Design the phase and neutral conductor of a 400 A, 690 V trunking run in 35 °C air. Poles are 26 mm apart. Measure y from the near joint centre and heights from the bars' mid-line.

From y = 82 to 125 two flexible connectors, 30 high, clamp it from both sides with M5 bolts at y = 91.5 and 117, 7 above and below the mid-line. The far joint centre is y = 2,250. There the conductor drops between two plates 7 apart that start 42 before the centre; overlap them by 30 or more, clear of a bolt collar of radius 8.8. A crosswise 4 mm pin at y = 2,117.5 anchors it. Elsewhere it slides in slots 7.2 wide, at most 197 apart, with floors 15 down, or 15 up where the support is turned over.

The housing lies 25 above and below; keep 8 of air. Expect about 120 °C. A fault pushes sideways with 6.8 N/mm. Limit 1.5 kg each; 40,000 a year.

Weight decides the metal. In 6101-T6 aluminium the bar weighs 208 mm² x 2,156 mm x 2.7 g/cm³ = 1.2 kg; copper of the same resistance would weigh over 2 kg.

The section is 7 x 30 mm with 1.5 mm corners. The plates fix the 7, and 30 leaves 10 mm of air to the housing. It carries 400 / 208 = 1.9 A/mm², and at most 400 / 134 = 3.0 beside a pair of bolt holes. In a fault the moment is 6.8 x 197² / 12 = 22 N m, or 90 MPa on 245 mm³, which the T6 temper stands.

The bar ends 10 mm short of the far joint centre. That gives 32 mm of overlap and clears the collar. With the pin near that end, the growth from 35 to 120 °C, about 2,034 x 23e-6 x 85 = 4 mm, goes to the flexible connectors.

It is extruded, sawn and drilled, then nickel-plated, because bare aluminium grows an insulating oxide at its contacts.

The model, in CadQuery:

```python
"""Busbar."""

import cadquery as cq

M5_CLEAR = 5.3
LENGTH = 2250
BAR_T, BAR_H, BAR_R = 7, 30, 1.5
BAR_START, BAR_SHORT = 84, 10  # from the near and the far joint centre
LAP_BOLTS = [(y, z) for y in (91.5, 117) for z in (-7, 7)]
ANCHOR_Y = 132.5
ANCHOR_D = 4

start = BAR_START
end = LENGTH - BAR_SHORT

holes = (
    cq.Workplane("YZ")
    .pushPoints(LAP_BOLTS)
    .circle(M5_CLEAR / 2)
    .extrude(BAR_T, both=True)
    .pushPoints([(LENGTH - ANCHOR_Y, 0)])
    .circle(ANCHOR_D / 2)
    .extrude(BAR_T, both=True)
)

conductor = (
    cq.Workplane("XY", origin=(0, start, 0))
    .box(BAR_T, end - start, BAR_H, centered=(True, False, True))
    .edges("|Y")
    .fillet(BAR_R)
    .cut(holes)
)

result = conductor
```
